Where a robot's cables cross a joint, they run in a corrugated conduit that must leave the wall squarely before it bends. Design the holder for this straight stretch. It is used on both sides of two joints, 800 a year.

Take the point where the conduit's axis meets the wall as datum.

- Two plastic clamps, 40 mm wide and 24 mm long, grip the conduit with their middles 62 and 138 mm from the wall.
- Each clamp has a flat back, 24 mm from the conduit's axis, with two M5 threads 26 mm apart across it.
- The wall is cast, at least 7 mm thick, and can be tapped M5 anywhere beyond the clamps' backs.
- The swinging conduit pulls sideways with up to 50 N at the outer end.
- Oil mist and spatter.

An L of 4 mm steel sheet does this with one fold. The long leg is a blade, 44 mm wide and 150 mm long, whose face lies 24 mm from the conduit's axis, flat against both clamps. The short leg stands on the wall and points away from the conduit, so a key reaches its two M5 screws.

The worst pull is square to the blade: 50 N × 150 mm on 44 × 4²/6 = 117 mm³ gives 64 N/mm², and the tip gives way by about 1 mm. S235 bears that easily, and a thinner sheet would let the conduit sway: at 3 mm the tip would move 2.7 mm.

The inside bend radius equals the sheet's thickness. All six holes are 5.5 mm and are cut before folding. The pieces are tumbled, since hands and cables touch their edges.

CAD program (FreeCAD, mm):

```python
"""Harness bracket."""

import math

import FreeCAD as App
import Part
from FreeCAD import Vector

UP = Vector(0, 0, 1)
FRONT = Vector(1, 0, 0)
CLEAR = {3: 3.4, 4: 4.5, 5: 5.5, 6: 6.6, 8: 9, 10: 11, 12: 13.5, 16: 17.5, 20: 22}


def clearance(way, spots, size, depth):
    return [Part.makeCylinder(CLEAR[size] / 2, depth, spot, way * -1) for spot in spots]


def strip(x, y, foot, length, thickness):
    """A sheet's section, bent to an inside radius of one thickness."""
    bend = 2 * thickness  # outside radius
    diagonal = math.sqrt(0.5)

    def at(a, b):
        return Vector(x + a, y, b)

    def arc(start, radius, end):
        middle = at(bend - radius * diagonal, bend - radius * diagonal)
        return Part.Arc(start, middle, end).toShape()

    outer_top, outer_low = at(0, bend), at(bend, 0)
    inner_top, inner_low = at(thickness, bend), at(bend, thickness)
    edges = [
        Part.makeLine(at(0, length), outer_top),
        arc(outer_top, bend, outer_low),
        Part.makeLine(outer_low, at(foot, 0)),
        Part.makeLine(at(foot, 0), at(foot, thickness)),
        Part.makeLine(at(foot, thickness), inner_low),
        arc(inner_low, thickness, inner_top),
        Part.makeLine(inner_top, at(thickness, length)),
        Part.makeLine(at(thickness, length), at(0, length)),
    ]
    return Part.Face(Part.Wire(edges))


GUIDE_Z = (62, 138)
BLADE_X, BLADE_T, BLADE_W, BLADE_L, BLADE_FOOT, BLADE_SCREWS = 24, 4, 44, 150, 34, (-13, 13)
BLADE_FOOT_HOLES = clearance(UP, [Vector(BLADE_X + BLADE_FOOT - 12, y, BLADE_T) for y in BLADE_SCREWS], 5, BLADE_T)
BLADE_HOLES = clearance(FRONT, [Vector(BLADE_X + BLADE_T, y, z) for z in GUIDE_Z for y in BLADE_SCREWS], 5, BLADE_T)

section = strip(BLADE_X, -BLADE_W / 2, BLADE_FOOT, BLADE_L, BLADE_T)
bracket = section.extrude(Vector(0, BLADE_W, 0))
bracket = bracket.cut(BLADE_FOOT_HOLES + BLADE_HOLES)

result = bracket
Part.show(result)
```
